- Carries the torque of a gearmotor's shaft into a plastic mower wheel: 5 N m peak, both ways.
- Datum: the shaft's shoulder, z outward along the shaft.
- Shaft: 12 mm up to the shoulder, then 10 mm with two flats 8 apart up to z 14.5, then an M8 thread.
- An M8 nut, tightened to 6 N m, presses a 40 mm washer inward; the washer's inner face must stand at z 20.5.
- Wheel: glass-filled polypropylene, its hub from z 2.5 to 16. Its bore will be moulded to suit this part, up to 25 mm across. A wheel cover with a 16.35 mm hole fills z 16 to 20.5.
- A fixed seal housing, 30 mm across, ends at z -1.
- Wet grass, soil and fertiliser.
- Four to a mower, 32,000 a year.

Plastic on the shaft's two small flats would creep: 5 N m presses them with about 57 MPa over 14.5 mm of length. This piece takes that load in steel and spreads it over a hexagon 20 across flats and 13.5 long, where the wheel sees about 6 MPa.

Sintered stainless steel suits the wet and the 32,000 a year. The press forms hexagon, flange and flatted bore in one stroke, so nothing is machined.

The outside steps down one way, as a press die wants it. A 30 mm flange, 2.5 thick, backs the wheel and covers the seal housing's nose with 1 mm between them. The hexagon follows, with R1 corners, then a 16 mm collar that passes through the cover and ends at z 20.5.

The nut therefore clamps steel from washer to shoulder, not the wheel. Its 6 N m make about 3,750 N, or 91 MPa on the 41 mm² of shoulder. The bore has 0.1 mm of play.

The model, in CadQuery:

```python
"""Wheel driver. z points outward as in the brief, but z = 0 is the wheel's outer face; the shaft's shoulder, the brief's datum, lies at z = -32.5."""

import math
import cadquery as cq

WHEEL_WIDTH = 30
DISH = 14  # the cover's middle lies so far inside the wheel's face
HUB_SEAT = -16.5
HEXAGON = 20
DRIVER_FOOT = -32.5
DRIVER_COLLAR = 16
DRIVER_BORE = 10
WHEEL_FLATS = 8


def flatted(d, flat, z0, z1):
    """A round with two flats, flat from its axis."""
    plane = cq.Workplane("XY", origin=(0, 0, z0))
    return plane.circle(d / 2).extrude(z1 - z0).intersect(plane.rect(2 * d, 2 * flat).extrude(z1 - z0))


def make_wheel_driver():
    flange = cq.Workplane("XY", origin=(0, 0, DRIVER_FOOT)).circle(30 / 2).extrude(-WHEEL_WIDTH - DRIVER_FOOT)
    hexagon = (
        cq.Workplane("XY", origin=(0, 0, -WHEEL_WIDTH))
        .polygon(6, 2 * HEXAGON / math.sqrt(3))
        .extrude(HUB_SEAT + WHEEL_WIDTH)
        .edges("|Z")
        .fillet(1)
    )
    # the nut clamps steel, not the wheel's plastic
    collar = cq.Workplane("XY", origin=(0, 0, HUB_SEAT)).circle(DRIVER_COLLAR / 2).extrude(2 - DISH - HUB_SEAT)
    bore = flatted(DRIVER_BORE + 0.1, WHEEL_FLATS / 2 + 0.05, DRIVER_FOOT, 0)
    return flange.union(hexagon).union(collar).cut(bore)


result = make_wheel_driver()
```
